Inside the plastic keel of an artificial foot, a core must take the ankle's clamping force and its bending. X points to the toes; Z runs up the leg's axis from the sole under the ball of the foot. Millimetres.

- From above: a steel fork foot, 15 wide (X), seats at Z 40; its M10 stud goes down the axis.
- From below: a 20 mm washer bears at Z 33, with a 17 mm nut reached by a socket of 23.5 diameter. 30 N m gives 12 kN.
- A rubber ring rests on the keel over it, on a plane at Z 35 on the axis that falls 8° toward the heel. The ring spans X −36.5 to 40.5, with a bore 44.5 × 34.
- Keel round it: 40 wide, underside Z 23 below the ankle.
- Each step: fork pulls up 2,340 N, ring pushes down 3,240 N at X 25, floor pushes up 900 N at X 90 through the keel. Tested at 1.37 times that for two million cycles.
- Water enters from below. 3,000 a year.

The fork pulls up on the axis and the ring pushes down ahead of it, so the core is a beam that joins the two. It is 95 × 32 mm, from X −29 to X 66, which puts it under both ends of the ring. Its back follows the ring's seat 2.4 mm below it, and its front tapers to a 3.3 mm tip.

Nut and fork clamp 7 mm of solid metal in a 30 mm hub, so no plastic lies in the bolted stack. A slot 15.2 mm wide and 5 mm deep keeps the fork from turning with the nut. The 25 mm counterbore passes the socket. Its 2.3 mm corner fillet still leaves a 20.4 mm flat for the washer. The beam is bent most ahead of it, under the ring's push at X 25: 2,340 N × 25 mm = 58.5 N m, or about 110 MPa in a section of 32 × 10.1 mm if the plastic carries none of it.

I forge it in 6061-T6 with 5° of draft on its sides, mill slot, bore and seat, and anodise it against the water. The edges are rounded so that they do not notch the plastic. Under test the fillet comes close to the fatigue limit. The beam at X 25 reaches it: it sees about 150 MPa, and a limit of 97 MPa under reversed load allows about 148 MPa in pulses from zero. That limit is for 500 million cycles. For the test's two million, bare 6061-T6 bears about 130 MPa reversed, which with its tensile strength of 310 MPa allows 2 × 130 × 310 / (130 + 310) = 183 MPa in pulses. Anodising can use up that margin, so the anodised core needs a cycle test. If it cracks, it must be forged in 7075-T73, which bears about half as much again.

The model, in build123d:

```python
"""Keel insert."""

import math
from functools import cache
from build123d import *

SOLE_HOLE_D = 25
FORGE_DRAFT = 3
LEAD_IN = 0.5
FORK_SEAT = 40
FORK_FOOT_W = 15
SEAT_Z, SEAT_SLOPE = 35, 8  # the ring's seat falls toward the heel, where the stroke is longest
INSERT_W, INSERT_CORNER, INSERT_ROUND, INSERT_DRAFT, INSERT_PLAY = 32, 4, 1, 5, 0.1
INSERT_REAR, INSERT_UNDER, INSERT_COVER = -29, 26, 2.4  # its back runs under the ring's seat, at that depth
TONGUE_BEND_X, TONGUE_BLEND, TONGUE_TIP = 38, 30, (66, 30.5, 33.8)  # x where it begins to taper; x, underside and top of its tip
HUB_D, HUB_TOP, HUB_ROUND = 30, 45, 1.5
NUT_SEAT, INSERT_BORE, INSERT_SINK_D = 33, 10.2, 12.6
NUT_SEAT_FILLET = 2.3  # round the washer's seat, where the counterbore notches the beam
SLOT_W = FORK_FOOT_W + 2 * INSERT_PLAY
ABOVE = (Align.CENTER, Align.CENTER, Align.MIN)
FAR = 150  # reaches past any piece's side


def tan(degrees):
    return math.tan(math.radians(degrees))


def level(z):
    return Plane.XY.offset(z)


def seat_z(x):
    return SEAT_Z + x * tan(SEAT_SLOPE)


def insert_section(beyond=0):
    """The beam along the keel: a heel that runs under the rear of the ring, and a tapered tongue that runs on past its front."""
    tip, tip_under, tip_top = TONGUE_TIP
    back = [(x, seat_z(x) - INSERT_COVER) for x in (TONGUE_BEND_X, INSERT_REAR - beyond)]
    with BuildSketch(mode=Mode.PRIVATE) as section:
        Polygon((INSERT_REAR - beyond, INSERT_UNDER), (TONGUE_BEND_X, INSERT_UNDER), (tip + beyond, tip_under), (tip + beyond, tip_top), *back, align=None)
        fillet(section.vertices().group_by(Axis.X)[1], TONGUE_BLEND)
    return section.sketch


def insert_parting():
    """The plane in which its dies meet, from the middle of its heel to the middle of its tip."""
    heel, tip = (Vector(edge.center().X, 0, edge.center().Y) for edge in insert_section().edges().filter_by(Axis.Y).sort_by(Axis.X))
    return Plane((heel + tip) / 2, x_dir=tip - heel, z_dir=(tip - heel).cross(Vector(0, 1, 0)))


@cache
def bolt_room():
    """What is milled out of the forging: the counterbore up to the washer's seat, the stud's bore and the fork's slot."""
    with BuildPart(mode=Mode.PRIVATE) as part:
        Cylinder(SOLE_HOLE_D / 2, NUT_SEAT, align=ABOVE)
        fillet(part.edges().sort_by(Axis.Z)[-1], NUT_SEAT_FILLET)
        with Locations((0, 0, FORK_SEAT)):
            Box(SLOT_W, HUB_D, FAR, align=ABOVE)
        with BuildSketch(Plane.XZ):
            sink = (INSERT_SINK_D - INSERT_BORE) / 2
            Polygon((0, NUT_SEAT), (INSERT_BORE / 2, NUT_SEAT), (INSERT_BORE / 2, FORK_SEAT - sink), (INSERT_SINK_D / 2, FORK_SEAT), (0, FORK_SEAT), align=None)
        revolve(axis=Axis.Z)
    return part.part


@cache
def insert_body():
    """The insert as it leaves the dies; no sharp edge notches the keel."""
    with BuildPart(mode=Mode.PRIVATE) as part:
        with BuildSketch(Plane.XZ):
            add(insert_section(LEAD_IN))
        extrude(amount=INSERT_W, both=True)
        with BuildSketch(level(INSERT_UNDER)):
            Circle(HUB_D / 2)
        extrude(amount=HUB_TOP - INSERT_UNDER, taper=FORGE_DRAFT)
        fillet(part.faces().filter_by(GeomType.CONE).edges().filter_by(lambda e: e.is_closed), HUB_ROUND)
        with BuildSketch(insert_parting()):
            RectangleRounded(TONGUE_TIP[0] - INSERT_REAR, INSERT_W, INSERT_CORNER)
        extrude(amount=INSERT_W, both=True, taper=INSERT_DRAFT, mode=Mode.INTERSECT)
        walls = part.faces().filter_by(lambda f: any(abs(insert_parting().to_local_coords(v.center()).Z) < 0.01 for v in f.vertices()))
        fillet(walls.edges().filter_by(lambda e: sum(e in f.edges() for f in walls) == 1), INSERT_ROUND)
    return part.part


@cache
def make_keel_insert():
    """The fork's pull and the ring's push meet in this beam, so that the plastic carries only the floor's force.
    The nut clamps its hub between the fork's foot and the washer, metal on metal, and its slot holds the fork against the nut's 30 N m."""
    with BuildPart() as part:
        add(insert_body())
        add(bolt_room(), mode=Mode.SUBTRACT)
        with BuildSketch(Plane.XZ):  # the slot's lead-in
            with Locations((0, HUB_TOP - LEAD_IN)):
                Trapezoid(SLOT_W + 4 * LEAD_IN, 2 * LEAD_IN, 45, rotation=180, align=(Align.CENTER, Align.MAX))
        extrude(amount=HUB_D, both=True, mode=Mode.SUBTRACT)
    return part.part


result = make_keel_insert()
```
